A drone's arm ends in a flat V-shaped aluminium spine with a motor on each prong. One face has two open cable channels, which this part closes. Sizes in mm; x runs outward from the aircraft's centre, y across the V.
- Spine edge: (400, ±20.8), (467.5, ±20.8), (513.5, ±67), (556, ±67), (556, ±48), (520, ±16.5), (466, 0), corners rounded 3.5, but those at x = 400 chamfered 1.
- M4 bolts cross at (436, 0), (456, 0), (527, ±59), (546, ±59).
- The inner end is bonded into a box tube ending at x = 462, 42 high inside and 45 outside. Insertion depth must set itself. 1.7 is free between spine face and tube wall.
- A cover leaves ±22.7 round the tube's end.
- On the -y prong, leads with 5.4 plugs leave through this part near (512, -38).
- Proof load: 125 N along y at each motor.
- 40 a year.

An open channel twists easily; a plate bonded over it makes each prong a closed box. The part is flat, so it is laser-cut from 6061 sheet, the spine's own alloy. At 1.5 mm thick it leaves 0.2 mm of the 1.7 for bond and fit.

The outline follows the spine, so the bond has its full width. At x = 462 two shoulders step out to ±22.3. They overlap the tube's wall by 1.3 mm on each side and stop the fork at the right depth, yet clear the cover by 0.4 mm.

A slot 13 wide and about 32 long, slanted along the -y prong, lets the sleeved plugs through one after another. Left sharp from the laser, its edges could chafe through the leads' insulation in flight. Both are therefore rounded by 0.5 mm before the lid is bonded on, which leaves 0.5 mm of the sheet's thickness straight between them. The wiring's designer is asked for a braided polyester sleeve on each lead, 40 mm long, centred on the slot and held at both ends by shrink tube. At most 5.4 mm thick over all, it passes wherever the plugs do. The six bolt holes are 4.5 mm, so the lid is clamped as well as bonded.

The model, in CadQuery:

```python
"""Spine lid. Closes both prongs into boxes; its shoulders stop on the arm's end. The leads of the motor on the -y prong leave through it."""

import math

import cadquery as cq

MOTOR_R = 575
WALL = 2
M4_CLEAR = 4.5
ARM_TO = 462
FORK_BOLTS = [436, 456]
POD_TOP = 73
SEAT_Z, SEAT_T = POD_TOP - WALL, 4
SPINE_FROM = 400
SPINE_H = 20.8
SPINE_FILLET = 3.5
SPINE_OUTLINE = [(466, 0), (520, 16.5), (556, 48), (556, SEAT_Z - SEAT_T), (513.5, SEAT_Z - SEAT_T), (467.5, SPINE_H), (SPINE_FROM, SPINE_H)]
SPINE_LID, SPINE_STOP = 1.5, 22.3
SPINE_WINDOW, SPINE_WINDOW_W, SPINE_WINDOW_ROUND = [(503, 34), (520, 42)], 13, 0.5
SEAT_BOLTS, SEAT_BOLT_Z = [-48, -29], -12
SIDES = (1, -1)


def both_sides(half):
    """A closed outline from its left half."""
    return [*half, *[(x, -y) for x, y in reversed(half) if y]]


def spine_outline():
    return (
        cq.Workplane("XY")
        .polyline(both_sides(SPINE_OUTLINE))
        .close()
        .extrude(SPINE_LID)
        .edges("|Z and (not <X)")
        .fillet(SPINE_FILLET)
        .edges("|Z and <X")
        .chamfer(1)
    )


SPINE_HOLES = [*[(x, 0) for x in FORK_BOLTS], *[(MOTOR_R + x, s * (SEAT_Z + SEAT_BOLT_Z)) for x in SEAT_BOLTS for s in SIDES]]


def spine_window():
    (x1, y1), (x2, y2) = SPINE_WINDOW
    length = math.hypot(x2 - x1, y2 - y1) + SPINE_WINDOW_W
    angle = math.degrees(math.atan2(y1 - y2, x2 - x1))
    return (
        cq.Workplane("XY")
        .center((x1 + x2) / 2, -(y1 + y2) / 2)
        .slot2D(length, SPINE_WINDOW_W, angle)
        .extrude(SPINE_LID)
    )


stop = cq.Workplane("XY").box(8, 2 * SPINE_STOP, SPINE_LID, centered=(False, True, False)).translate((ARM_TO, 0, 0))

# The leads cross the edges of the slot
(x1, y1), (x2, y2) = SPINE_WINDOW
window_edges = cq.selectors.BoxSelector(
    (x1 - SPINE_WINDOW_W, -y2 - SPINE_WINDOW_W, -1),
    (x2 + SPINE_WINDOW_W, -y1 + SPINE_WINDOW_W, SPINE_LID + 1),
    boundingbox=True,
)

result = (
    spine_outline()
    .union(stop)
    .cut(spine_window())
    .faces("|Z")
    .edges(window_edges)
    .fillet(SPINE_WINDOW_ROUND)
    .pushPoints(SPINE_HOLES)
    .circle(M4_CLEAR / 2)
    .cutThruAll()
)
```
